Each corner of a window cleaning robot is a hollow swinging arm with a sensor board inside, and its open underside needs closing at the outer end. Take the barrel's axis as x = 0 and the arm's rim as height 0. The barrel is 26.6 mm outside and 23.6 mm inside; the arm runs from it toward −x, 15.8 mm wide. The board's underside lies at +2.3 mm and has to be clamped at x = −9, where the arm has a boss for a 2.2 mm screw. A moving flag in the barrel's middle comes down to +0.3 mm, and the board's lead leaves at x = −32.5. The body's rim passes 1.6 mm below and should support the arm when it is pushed from above. With four corners, that makes 120,000 a year.

A push from above should reach the body's rim before the arm bends far. The lid is therefore 1.4 mm thick, which leaves 0.2 mm: free to swing, yet soon supported.

It is a plain ABS moulding that follows the arm's outline, flush with its rim, and ends at x = −17, so the lead stays free.

Part of a ring, 1.1 mm thick, fits into the barrel with 0.15 mm of play and locates the lid. It is hollow, because the flag comes within 0.3 mm of the lid's face.

A 6 mm boss at x = −9 rises 2.3 mm to the board. One screw through it clamps lid and board together against the arm. The screw's head sits 1.2 mm deep in a 4.5 mm recess. The gate is on the straight inner edge, which is hidden once the arm is in the body.

The part in FreeCAD (millimetres):

```python
"""Corner lid. The arm's rim, height 0 in the brief, lies at z = 58.6 here."""

import math
import FreeCAD as App
import Part
from FreeCAD import Vector

DRAFT = 0.6
SMALL = (2.2, 1.75, 2.5, 5)
ROLLER_D = 26.8
ARM_W = 16
ARM_T = 1.6
ARM_END = 58.6
LID_L = 17
LID_T = 1.4
LID_SCREW_Z = 58.4
CORNER_BOARD_Z = 60.9
CORNER_SCREWS = (-9, -27)


def lean(height, draft=DRAFT):
    return abs(height) * math.tan(math.radians(draft))


def stud(place, d, z0, z1, draft=DRAFT):
    """Round post or cored hole, d across at z0 and narrowing toward z1."""
    x, y = place
    base = Vector(x, y, min(z0, z1))
    if not draft:
        return Part.makeCylinder(d / 2, abs(z1 - z0), base)
    radii = (d / 2, d / 2 - lean(z1 - z0, draft))[::1 if z1 > z0 else -1]
    cone = Part.makeCone(radii[0], radii[1], abs(z1 - z0), base)
    # seam toward -x, where the round walls are open
    return cone.rotated(base, Vector(0, 0, 1), 180)


def arm_section(z, inset):
    """The straight part of the arm's outline, from the lid's end to the roller's axis."""
    x = -LID_L + inset
    y = ARM_W / 2 - 0.1 - inset
    return Part.makePolygon([
        Vector(x, -y, z), Vector(0, -y, z), Vector(0, y, z), Vector(x, y, z), Vector(x, -y, z),
    ])


CORNER_BOSSES = [(x, 0) for x in CORNER_SCREWS]

lid_bottom = ARM_END - LID_T
disc = stud((0, 0), ROLLER_D - 0.2, ARM_END, lid_bottom, 5)
arm = Part.makeLoft([arm_section(lid_bottom, lean(LID_T, 5)), arm_section(ARM_END, 0)], True, True)
lid = disc.fuse(arm).removeSplitter()

# spigot in the barrel, and the boss that clamps the board
spigot = stud((0, 0), ROLLER_D - 2 * (ARM_T + 0.15), ARM_END, CORNER_BOARD_Z)
spigot = spigot.cut(stud((0, 0), ROLLER_D - 2 * (ARM_T + 1.25), ARM_END, CORNER_BOARD_Z, -DRAFT))
opening = Part.Face(Part.makePolygon([
    Vector(-ROLLER_D, -ROLLER_D, ARM_END),
    Vector(-6, -ROLLER_D, ARM_END),
    Vector(-6 + lean(CORNER_BOARD_Z - ARM_END), -ROLLER_D, CORNER_BOARD_Z),
    Vector(-ROLLER_D, -ROLLER_D, CORNER_BOARD_Z),
    Vector(-ROLLER_D, -ROLLER_D, ARM_END),
])).extrude(Vector(0, 2 * ROLLER_D, 0))
spigot = spigot.cut(opening)
boss = stud(CORNER_BOSSES[0], SMALL[3] + 1, ARM_END, CORNER_BOARD_Z)
lid = lid.multiFuse([spigot, boss]).removeSplitter()

lid = lid.cut(stud(CORNER_BOSSES[0], 4.5, lid_bottom, LID_SCREW_Z))
lid = lid.cut(stud(CORNER_BOSSES[0], SMALL[2], LID_SCREW_Z, CORNER_BOARD_Z, 0))

result = lid.removeSplitter()
Part.show(result)
```
